This is the undriven pivot of a swinging foot carrier. It also guides a removable pin that shows the therapist where the ankle should lie.

- It is welded into a 13 mm hole in the carrier's 6.35 mm steel plate. The plate's outer face is the datum.
- It turns in a plastic bush whose bore is 14.05 mm once fitted. The bush reaches from 0.4 to 19.4 mm beyond the datum.
- A 4 mm sighting pin slides through on the axis by hand, and must point true.
- Radial load: 200 N at worst, swinging slowly through 100°. No torque.
- The carrier is plated after welding.
- One per machine, 300 a year.

With no torque to carry, this is a plain journal with a hole through it, turned from S355 bar so that it welds readily to the steel plate and is nickel plated with it.

The journal is 13.92 mm across, 0.13 mm under the fitted bush, and 19.4 mm long, so it ends flush with the bush. On the bush's 19 mm length, 200 N makes only 200 / (13.92 × 19) = 0.8 MPa, little for a plastic bearing.

A 12.95 mm spigot fills the plate's thickness, and the small shoulder beside it sets the hub square to the plate. The spigot's inner end has a 2 mm chamfer for the weld. A deeper weld isn't needed here, and would pull the bore out of line.

The bore is reamed to 4.1 mm over the hub's full 25.75 mm. With 0.1 mm of clearance the pin slides freely and still points along the axis.

The model, in CadQuery:

```python
"""Idler hub."""

import cadquery as cq

HEAVY = 6.35
SLIP = 0.05
RUN = 0.08
LEAD_IN = 0.5
BALL_W = 18
HUB_D = 14
HUB_SPIGOT = 13
END_PLAY = 0.4  # at each bush's flange

HUB_R, HUB_L = (HUB_D - RUN) / 2, BALL_W + 1 + END_PLAY
IDLER_WELD = 2  # the idler carries no torque, and a shallow weld keeps its bore true

result = (
    cq.Workplane("XY")
    .circle(HUB_R)
    .extrude(HUB_L)
    .faces("<Z")
    .workplane()
    .circle((HUB_SPIGOT - SLIP) / 2)
    .extrude(HEAVY)
    .faces("<Z")
    .edges()
    .chamfer(IDLER_WELD)
    .faces(">Z")
    .workplane()
    .hole(2 * 2.05)
    .faces(">Z")
    .edges()
    .chamfer(LEAD_IN)
)
```
